Two of these levers crack shells in a hand-held seafood cracker, each swinging 11.8 degrees inward from open, when squeezed evenly, on a 4.4 mm pin between cheeks 10.2 mm apart. From the pin's axis, a cap with 3.8 mm inside corner radii joins the cheeks 8.5 to 9.7 mm up, and its 4.2 mm notch, round-ended 3.2 mm inboard, must stop the lever 10.3 degrees open; a 6 mm coil spring pushes outward on it 3.6 mm down and 2.7 mm inboard with 40 to 68 N; and an elastomer grip, which won't bond to bare metal, is moulded on from 55 to 152 mm down. Wet shells bear 14 to 45 mm down while a hand squeezes with 200 N at 110 mm, or pulls outward with 100 N at 150 mm; the pair may weigh 180 g, dishwashing is routine, and 200,000 are made yearly.

The outward pull bends the spur that stops the lever to about 630 MPa, so it is stainless 420, hardened after machining. The squeeze's 200 × (110 − 14) = 19.2 N m gives 253 MPa in a 10 mm bar cut for teeth. Two weigh about 160 g.

The blank is headed from 10 mm wire, which leaves the jaw at wire size and reduces only the tang, to 9 mm. Two 8 mm grooves in the tang lock the grip lengthwise. On a plain round tang only friction would stop it turning, so a straight knurl of 28 teeth, at 1 mm pitch, is rolled between the grooves before hardening. Rolling lifts its crests to 9.4 mm and sinks its roots to 8.5 mm, which leaves the tang thicker there than in the grooves.

The nose is turned to a half ball, because a square end would hit the cap's rounded corners. A spur on it reaches into the notch. Its sides taper by 10.3 degrees, so the flank meets the notch's end squarely.

Ten gullets at 4.1 mm pitch grip the shell, and their 1.3 mm radius suits a 2.5 mm cutter. The spring's pocket is 6.5 mm across and tilted 6 degrees, which sets it square to the spring near mid stroke.

The model, in CadQuery:

```python
"""Arm. Pivot on Z, tang toward -Y, teeth toward +X."""

from math import radians, tan
import cadquery as cq

ARM_D = 10
OPEN_ANGLE = 10.3  # each arm, off the centre line
LEAN = radians(OPEN_ANGLE)
PIVOT_HOLE_D = 4.5
NOSE = 8.3  # a half ball inside the link's fold
TEETH, TOOTH_PITCH, FIRST_TOOTH = 10, 4.1, 7.6
TOOTH_LINE = 3.9  # from the arm's axis to the middle of the flanks
TOOTH_FLANK, TOOTH_R, GULLET_R = 42, 1.1, 1.3
RUN_ON = 0.4  # of the last flank, which keeps its gullet as deep before the steep step
TANG_D, TANG_START, TANG_TAPER, TANG_END, TANG_END_R = 9, 58, 1.5, 150, 1.5
GROOVE_D, GROOVE_WIDTH, GROOVES = 8, 3, (95, 140)  # these and the knurl between them key the grip
KNURL_TEETH, KNURL_D, KNURL_DEPTH = 28, 9.4, 0.45  # as rolled, which lifts the crests above the tang
LINK_TOP = 9.7
SPUR_D, SPUR_TIP, SPUR_EDGE_R, SPUR_ROOT_R = 2.6, 10.5, 0.3, 0.5  # as turned
SPUR_TOP = LINK_TOP - 0.1  # as trimmed, with the arm open
SEAT_ANGLE, SEAT_X, SEAT_DROP, SEAT_D = 6, 3, 3.4, 6.5


def turned_arm():
    """The arm before milling: headed tang, jaw, turned nose and spur."""
    r = ARM_D / 2
    spur = (
        cq.Workplane("XY")
        .polyline([(0, 0), (SPUR_D / 2 + SPUR_TIP * tan(LEAN), 0), (SPUR_D / 2, SPUR_TIP), (0, SPUR_TIP)])
        .close()
        .revolve(360, (0, 0, 0), (0, 1, 0))
    )
    return (
        cq.Workplane("XY")
        .moveTo(0, -TANG_END)
        .lineTo(TANG_D / 2, -TANG_END)
        .lineTo(TANG_D / 2, -TANG_START - TANG_TAPER)
        .lineTo(r, -TANG_START)
        .lineTo(r, NOSE - r)
        .tangentArcPoint((0, NOSE), relative=False)
        .close()
        .revolve(360, (0, 0, 0), (0, 1, 0))
        .union(spur)
        .faces("<Y").edges().fillet(TANG_END_R)
        .edges(cq.selectors.NearestToPointSelector((0, NOSE, 0))).fillet(SPUR_ROOT_R)
        .faces(">Y").edges().fillet(SPUR_EDGE_R)
    )


def gullets():
    """What is cut from the jaw: a rounded zigzag whose end flanks run out of the bar."""
    r = ARM_D / 2
    slope = tan(radians(TOOTH_FLANK))
    rise = TOOTH_PITCH / 4 * slope
    zigzag = [(TOOTH_LINE + rise * (-1) ** k, -FIRST_TOOTH - k * TOOTH_PITCH / 2) for k in range(1, 2 * TEETH)]
    (root, first), (_, last) = zigzag[0], zigzag[-1]
    start = (root + r, first + r / slope)
    return (
        cq.Sketch()
        .polygon([start, *zigzag[:-1], (root - RUN_ON * slope, last - RUN_ON),
                  (root + r, last - RUN_ON - r / 2), start])
        .vertices(cq.selectors.BoxSelector((TOOTH_LINE, -TANG_START, -1), (r, 0, 1)))
        .fillet(TOOTH_R)
        .reset()
        .vertices(cq.selectors.BoxSelector((0, -TANG_START, -1), (TOOTH_LINE, 0, 1)))
        .fillet(GULLET_R)
        .reset()
    )


grooves = (
    cq.Workplane("XY")
    .pushPoints([(GROOVE_D / 2, -y) for y in GROOVES])
    .rect(TANG_D, GROOVE_WIDTH, centered=(False, True))
    .revolve(360, (0, 0, 0), (0, 1, 0))
)
knurl_length = GROOVES[1] - GROOVES[0]  # the grooves trim its ends
knurl_band = cq.Workplane("XZ", origin=(0, -GROOVES[0], 0)).circle(KNURL_D / 2).extrude(knurl_length)
knurl_roots = (
    cq.Workplane("XZ", origin=(0, -GROOVES[0], 0))
    .polarArray(KNURL_D / 2, 0, 360, KNURL_TEETH)
    .polygon(4, 2 * KNURL_DEPTH)
    .extrude(knurl_length)
)
jaw_cut = cq.Workplane("XY").placeSketch(gullets()).extrude(ARM_D, both=True)
spur_trim = (
    cq.Workplane("ZX", origin=(0, SPUR_TOP, 0))
    .rect(ARM_D, ARM_D)
    .extrude(ARM_D)
    .rotate((0, 0, 0), (0, 0, 1), OPEN_ANGLE)
)
pivot_hole = cq.Workplane("XY").circle(PIVOT_HOLE_D / 2).extrude(ARM_D, both=True)

# Spring seat
seat = (
    cq.Workplane("YZ", origin=(SEAT_X, -SEAT_DROP, 0))
    .circle(SEAT_D / 2)
    .extrude(ARM_D)
    .rotate((0, 0, 0), (0, 0, 1), SEAT_ANGLE)
)

knurled_arm = turned_arm().union(knurl_band).cut(grooves).cut(knurl_roots)
result = knurled_arm.cut(jaw_cut).cut(spur_trim).cut(pivot_hole).cut(seat)
```
